A clamp bolt on a machine stand has a head 25 mm across with a 10.2 mm hole through its axis, and this part is the hand grip that turns it. A hand pushing with 100 N must give at least 12 Nm; the grip must slide through the hole, so that it can be moved out of the way of the stand's arm, and must never fall out. 4,000 a year are needed, for a dusty workshop where bare steel rusts.

12 Nm from 100 N needs 120 mm of lever. A 10 mm rod, 150 mm long, stands 134.6 mm out from the bolt's axis when it is pushed to its stop, and gives 13.5 Nm. Where it leaves the head, 122 mm from the hand, it bends with 12.2 Nm, or 124 MPa. The rod is stainless steel 1.4301, ordered cold-drawn to a yield strength of at least 350 MPa, which bears that easily.

Both ends are upset to 11.5 mm over 2 mm, with a short taper behind, so neither passes the 10.2 mm hole. That means that the second end can only be formed once the rod is in its bolt. Screwed-on knobs would do the same job, but they are two more pieces and can work loose. The rod is sawn, upset cold and left unplated, since stainless steel doesn't need a coating against the workshop's rust. Plain steel would have to be chrome plated before it is upset. Upsetting widens it by 15%, far more than chrome can stretch, so the chrome would crack at its ends and the steel there would rust. Paint over the cracks would soon be knocked off where the taper strikes the bolt's head.

CAD program (FreeCAD, mm):

```python
"""Swing bar, of unplated stainless steel 1.4301: upsetting its ends would crack a plating."""

import FreeCAD as App
import Part
from FreeCAD import Vector

TOMMY_D = 10
TOMMY_LENGTHS = (150, 120)
TOMMY_HEAD = 11.5
TOMMY_HEAD_L = 2

length = TOMMY_LENGTHS[0]

r, head = TOMMY_D / 2, TOMMY_HEAD / 2

profile = Part.makePolygon(
    [
        Vector(0, 0, 0),
        Vector(head, 0, 0),
        Vector(head, 0, TOMMY_HEAD_L),
        Vector(r, 0, TOMMY_HEAD_L + 1),
        Vector(r, 0, length - TOMMY_HEAD_L - 1),
        Vector(head, 0, length - TOMMY_HEAD_L),
        Vector(head, 0, length),
        Vector(0, 0, length),
        Vector(0, 0, 0),
    ]
)
bar = Part.Face(profile).revolve(Vector(0, 0, 0), Vector(0, 0, 1), 360)

end_edges = [
    e for e in bar.Edges if any(abs(e.CenterOfMass.z - z) < 1e-3 for z in (0, length))
]
result = bar.makeFillet(0.6, end_edges)

Part.show(result)
```
